- Tells a slot sensor that a belt-driven carriage is home. Two axes use it; one leaves home toward +u, the other toward -u.
- Datum: the carriage's centre at home, on the axis plate; u along travel, v across, w off the plate.
- Fixing: the carriage block's end face at u 12, M3 threads at v 0 and 14, w 14; block top at w 24.
- The rail carriage's end cap sticks out below, to u 14.5 and up to w 9.6.
- Both runs of the belt lie between v 21 and 35, up to w 16.5.
- Sensor: middle at u 6, v 44; a 5 mm slot along the travel, floor at w 3, body top at w 12.
- Load: its own inertia only, at 150 mm/s.
- 400 a year.

The flag has to get from the block, over a moving belt, down into a slot. One strip of 1 mm stainless 304 does it with a single bend, laser cut and tumbled.

The strip lies on the block's end face with two 3.4 mm holes. There its lower edge is at w 10.5, which clears the carriage's end cap by 0.9 mm. Past the block the edge rises to w 17.5, 1 mm over the belt, and leaves a bridge 6.5 mm high.

At v 44 the strip turns back along the travel and becomes the vane. It hangs down to w 5, 2 mm over the slot's floor, and has 2 mm of air on each side of its 1 mm thickness.

In the slot the vane covers u 1 to 10, so it spans the sensor's middle at u 6 and leaves it after 4 or 5 mm of travel, whichever way the axis moves. Hence one flag for both.

CAD program (CadQuery, mm):

```python
"""Pusher flag. It bridges the belt and dips into the slot sensor at home."""

import math
import cadquery as cq

FLAG_T = 1
FLAG_W = 12
BELT_PITCH = 2
BELT_W = 6
BELT_BACK = 0.38
MOTOR_TEETH = 20
BELT_LIFT = 13.5
CARRIAGE_W = 20
CARRIAGE_H = 10
BELT_V, FLAG_V, FLAG_TIP = 28, 44, 5  # from the rail, across; from the plate
BLOCK_L = 24
BLOCK_TOP = 24
END_SCREWS = [(0, 14), (14, 14)]
CLEAR = {2: 2.4, 3: 3.4, 4: 4.5, 5: 5.5}


def pitch_radius(teeth):
    return teeth * BELT_PITCH / (2 * math.pi)


def block(x0, x1, y0, y1, z0, z1):
    """A box between two corners."""
    return cq.Workplane("XY", origin=(x0, y0, z0)).box(x1 - x0, y1 - y0, z1 - z0, centered=False)


BLOCK_SIDE = BELT_V - pitch_radius(MOTOR_TEETH) - BELT_BACK

u, clear = BLOCK_L / 2, BELT_LIFT + BELT_W / 2 + 1
face, back = u + FLAG_T, FLAG_V + FLAG_T / 2  # outer faces of the bent strip

flag = (
    cq.Workplane("XY", origin=(0, 0, FLAG_TIP))
    .moveTo(face, -4)
    .lineTo(face, back - 2 * FLAG_T)
    .tangentArcPoint((-2 * FLAG_T, 2 * FLAG_T), relative=True)
    .lineTo(face - FLAG_W, back)
    .lineTo(face - FLAG_W, back - FLAG_T)
    .lineTo(face - 2 * FLAG_T, back - FLAG_T)
    .tangentArcPoint((FLAG_T, -FLAG_T), relative=True)
    .lineTo(u, -4)
    .close()
    .extrude(BLOCK_TOP - FLAG_TIP)
    .cut(block(u - 2, u + 2, BLOCK_SIDE - 2, FLAG_V + 2, 0, clear))
    .cut(block(u - 2, u + 2, -CARRIAGE_W, FLAG_V, 0, CARRIAGE_H + 0.5))
)

screws = (
    cq.Workplane("YZ", origin=(face, 0, 0))
    .pushPoints(END_SCREWS)
    .circle(CLEAR[3] / 2)
    .extrude(-FLAG_T)
)

result = flag.cut(screws)
```
